- Job: holds up the raised, empty deck of a pallet lift while someone works under it. Swung up and folded by hand.
- Datum: the top of a steel pad on the base.
- Pivot: a horizontal shoulder screw, 10 mm in diameter, 15 mm above the pad. Its shoulder leaves 8.5 mm for the prop.
- The pad reaches 110 mm to one side of the pivot and 20 mm to the other. The prop folds towards the short side.
- Raised, the flat underside of a deck tube is 339 mm above the pad. The deck may settle up to 10 mm before it rests.
- Folded, the prop stays below 89 mm, where the lowered deck stops.
- Load: 1.1 kN straight down. The screw must not carry it, and the prop must not fall back by itself.
- Indoor, dusty. 160 a year.

The prop must stand by itself and carry 1.1 kN past its pivot screw. A flat S355 blank, 8 mm thick, does it: laser-cut, zinc-plated, no bends.

It swings 93 degrees, 3 past upright. The foot is a flat edge 25 mm long, from below the pivot to the heel, and it lies on the pad in that position. The top edge is cut level for the same angle, and its middle stands about 17 mm past the pivot. So the load comes down inside the foot and holds the prop up.

The hole is 10.3 mm on a 10 mm shoulder; with the foot on the pad, the screw is free of load.

The top stops 5 mm under the tube, so the prop swings in freely and the deck settles only that far.

Buckling over the thin way: π² x 210,000 x 1280 / 334² = 24 kN, far above the load. The 30 mm width gives the foot and top their bearing.

The part in CadQuery (millimetres):

```python
"""Service prop, drawn folded: the origin is on the pivot's axis, 15 above the pad; x runs along the prop and y up.

TUBE_Z and PROP_Z are heights above the base's underside, which is 11 below the pad's top.
"""

import math

import cadquery as cq

HEIGHT = 475
ROLLER_D = 80
TUBE_H = 40
TUBE_GAP = 5
TUBE_Z = HEIGHT - ROLLER_D - TUBE_GAP - TUBE_H
PAN_T = 3
PAD_T = 8
PROP_T, PROP_W, PROP_HEEL, PROP_SWING, PROP_GAP, PROP_HOLE = 8, 30, 25, 93, 5, 10.3  # service props
PROP_Z = PAN_T + PAD_T + PROP_W / 2
PROP_L = TUBE_Z - PROP_GAP - PROP_Z

r, swing = PROP_W / 2, math.radians(PROP_SWING)
up = cq.Vector(math.sin(swing), math.cos(swing))
heel = up * -r + cq.Vector(-up.y, up.x) * PROP_HEEL
shoulder = heel + up * (r / 2)

prop = (
    cq.Workplane("XY")
    .moveTo(0, -r)
    .lineTo((PROP_L + r * up.y) / up.x, -r)
    .lineTo((PROP_L - r * up.y) / up.x, r)
    .lineTo(PROP_W, r)
    .lineTo(shoulder.x, shoulder.y)
    .lineTo(heel.x, heel.y)
    .lineTo(-r * up.x, -r * up.y)
    .threePointArc((-r * math.sin(swing / 2), -r * math.cos(swing / 2)), (0, -r))
    .close()
    .moveTo(0, 0)
    .circle(PROP_HOLE / 2)
    .extrude(PROP_T)
)

result = prop
```
